Between an encoder's housing and its main board lies an open gap in which a glass disc turns. Close it against dust and stray light, and hold the light source square over the code track.

Datum is the housing's rear face, 60 mm across; z runs rearward and y up. The main board, 59.8 mm across and 1.6 thick, rests at 10.5 on three posts that reach out to 29.1 mm radius. The disc is 44 mm across and turns from z 3 to 4. The LED is 3 mm in diameter with a 3.8 mm rim, 1 mm thick, whose top is 0.5 mm below the board. It stands at (0, −19) and is soldered to the board. A connector stands beside it from x = 3.6, around y = −24. An outer cover leaves 68.5 mm.

There is no room for more screws. The parts are electrical and reach 80 °C. 4,000 a year.

With no screws to spare, the ring is held captive between housing and board. Its inner ledge is 10.35 mm high in a 10.5 mm gap. The 0.15 mm of play keeps it from lifting the board off its posts.

Below the ledge a skirt reaches 2 mm over the housing's edge. Above it a rim surrounds the board. Both are 60.4 mm inside, so dust and light find no straight way in. The ledge's bore, 58.7 mm, passes outside the posts.

An arm 6.5 mm wide runs inward from the ledge to the code track. It misses the connector by 0.35 mm and stays 3.6 mm behind the disc. A 3.4 mm hole with a counterbore for the rim guides the LED, so its leads alone do not decide its direction.

The ring is moulded in black flame-retardant PC. It parts at its top edge, and the ring's walls have 1° of draft. The arm's sides and the LED's stepped hole are drawn straight. They need the same 1° before the tool is cut, which takes 0.05 mm off each side of the arm at its underside. The skirt is 1.3 mm thick at its edge.

The model, in build123d:

```python
"""Dust ring. z = 0 lies on the encoder housing; the arm holds the lamp over the code track."""

import math
from build123d import *

BOARD_T = 1.6
POST_H = 10.5
TRACK_R = 19
DUST_OD, DUST_SEAT, DUST_ID, DUST_SKIRT, DUST_DRAFT, DUST_H = 63.6, 60.4, 58.7, 2, 1, POST_H - 0.15
LAMP_ARM_W = 6.5
LAMP_ARM_T = 2.7
LAMP_D = 3
LAMP_RIM_D = 3.8
LAMP_RIM_T = 1
LAMP_GAP = 0.5


def outline(points, plane=Plane.XY):
    """A face from corners (x, y) or (x, y, radius)."""
    with BuildSketch(plane) as sketch:
        with BuildLine():
            Polyline(*[p[:2] for p in points], close=True)
        make_face()
        for x, y, radius in (p for p in points if len(p) > 2):
            fillet(sketch.vertices().sort_by_distance((x, y, 0))[0], radius)
    return sketch.sketch


def half_section(points):
    return outline([(p[0] / 2, *p[1:]) for p in points], Plane.XZ)


lean = lambda length: 2 * length * math.tan(math.radians(DUST_DRAFT))
top = POST_H + BOARD_T
with BuildPart() as ring:
    revolve(half_section([(DUST_OD, top), (DUST_OD - lean(top + DUST_SKIRT), -DUST_SKIRT), (DUST_SEAT + lean(DUST_SKIRT), -DUST_SKIRT), (DUST_SEAT, 0),
                          (DUST_ID + lean(DUST_H), 0), (DUST_ID, DUST_H), (DUST_SEAT, DUST_H), (DUST_SEAT + lean(BOARD_T), top)]), Axis.Z)
    with BuildSketch(Plane.XY.offset(DUST_H)):
        with Locations((0, -DUST_SEAT / 2)):
            SlotCenterToCenter(DUST_SEAT - 2 * TRACK_R, LAMP_ARM_W, rotation=90)
        Circle(DUST_SEAT / 2, mode=Mode.INTERSECT)
    extrude(amount=-LAMP_ARM_T)
    with Locations((0, -TRACK_R, DUST_H)):
        CounterBoreHole(LAMP_D / 2 + 0.2, LAMP_RIM_D / 2 + 0.2, LAMP_GAP + LAMP_RIM_T)

result = ring.part
```
